Paint drips under a spraying station must land in something that one person can pull out forward and scrape clean. This part covers the right half. The datum is the axis of a turning column, at the level of the runners that carry the tray.

The room reaches from the centreline to a rail 890 mm to the right, and from 760 mm ahead of the axis to 540 mm behind. A fixed collar, 140 mm across and 37 mm high, surrounds the column. A separate small tray, 154 mm wide, lies behind it. A strip will be joined in to edge the opening round the collar. It bends a quarter turn to an outside radius of 74.5 mm, then runs straight to the rear, 79.5 mm from the tray's inner edge.

A beam sweeps overhead to a radius of 586 mm, with its underside at 42 mm. Fingers need 25 mm beneath it. Solvents are used for cleaning. Sixty a year.

Solvent and scraping would strip any paint, so the tray is bare 304 sheet, 1.5 mm thick. It is laser-cut, bent up on four edges and welded at the corners, so that it holds liquid once the edging strip is in, then passivated.

The beam sets the wall heights. The rear wall is 540 mm from the axis, inside the 586 mm sweep, and the inner wall is too. Both stop at 17 mm, which leaves 42 − 17 = 25 mm. The front wall at 760 mm and the right wall at about 887 mm lie outside the sweep, so they rise to 27 mm and stop more splashes. They don't make the tray hold more: liquid runs out over the low walls at 17 mm.

The tray is 886.5 mm wide, which leaves about 3 mm to slide past the rail. The notch curves round the collar at a radius of 74.6 mm, 0.1 mm more than the edging strip. It runs on to the rear at 79.6 mm from the tray's inner edge. Being open there, it lets the tray draw straight forward past the collar.

The model, in CadQuery:

```python
"""Right tray. x = 0 is its inner edge, 0.5 mm to the right of the column's axis; the axis lies at y = 60, y points to the rear, and z = 0 is the top of the runners."""

import cadquery as cq

HALF, FRONT, REAR = 1000, -700, 600
DECK = 610
KNEE = 640
BIG = 110
SKIN = 1.5
INNER = HALF - BIG
PAN_RELIEF, PAN_EDGE = 2 * SKIN + 1, SKIN + 0.15  # from a folded pan's corner to the end of a bend, and to the end of its wall
TRAY_Z = DECK + 2 * SKIN
TRAY_W, TRAY_H, TRAY_RIM = INNER - 3.5, KNEE - TRAY_Z, (159, 149)
TRAY_LOW = 17  # the walls that the beam sweeps over leave a finger 25 mm, to ISO 13854
PIVOT_Y = 60


def block(x0, x1, y0, y1, z0, z1):
    return cq.Workplane(origin=(x0, y0, z0)).box(x1 - x0, y1 - y0, z1 - z0, centered=False)


def folded(plane, a, b, high_a, high_b, t, z0, z1):
    """Bent sheet: a floor from a to b with a wall at each end; inside radius t."""
    r = 2 * t
    return (
        cq.Workplane(plane)
        .workplane(offset=z0)
        .moveTo(a, high_a)
        .lineTo(a, r)
        .tangentArcPoint((a + r, 0), relative=False)
        .lineTo(b - r, 0)
        .tangentArcPoint((b, r), relative=False)
        .lineTo(b, high_b)
        .lineTo(b - t, high_b)
        .lineTo(b - t, r)
        .tangentArcPoint((b - r, t), relative=False)
        .lineTo(a + r, t)
        .tangentArcPoint((a + t, r), relative=False)
        .lineTo(a + t, high_a)
        .close()
        .extrude(z1 - z0)
    )


def tray_pan(x0, x1, y0, y1, outer_h):
    """Four walls that meet edge to edge; the corners and their reliefs are TIG-welded shut. The front and right walls are outer_h high."""
    relief, edge = PAN_RELIEF, PAN_EDGE
    pan = folded("XZ", x0, x1, TRAY_LOW, outer_h, SKIN, relief - y1, -relief - y0).union(
        folded("YZ", y0, y1, outer_h, TRAY_LOW, SKIN, x0 + relief, x1 - relief)
    )
    for x, y, high in ((x0, y1 - SKIN, TRAY_LOW), (x1 - SKIN, y0, outer_h)):
        pan = pan.union(block(x, x + SKIN, y0 + edge, y1 - edge, relief, high))
        pan = pan.union(block(x0 + edge, x1 - edge, y, y + SKIN, relief, high))
    return pan


length, width = (side + 0.2 for side in TRAY_RIM)

# its notch is open to the rear, so it draws straight out past the pivot collar
result = (
    tray_pan(0, TRAY_W, FRONT, REAR, TRAY_H)
    .cut(cq.Workplane(origin=(0, PIVOT_Y, 0)).slot2D(length, width).extrude(TRAY_H))
    .cut(block(0, length / 2, PIVOT_Y, REAR, 0, TRAY_H))
)
```
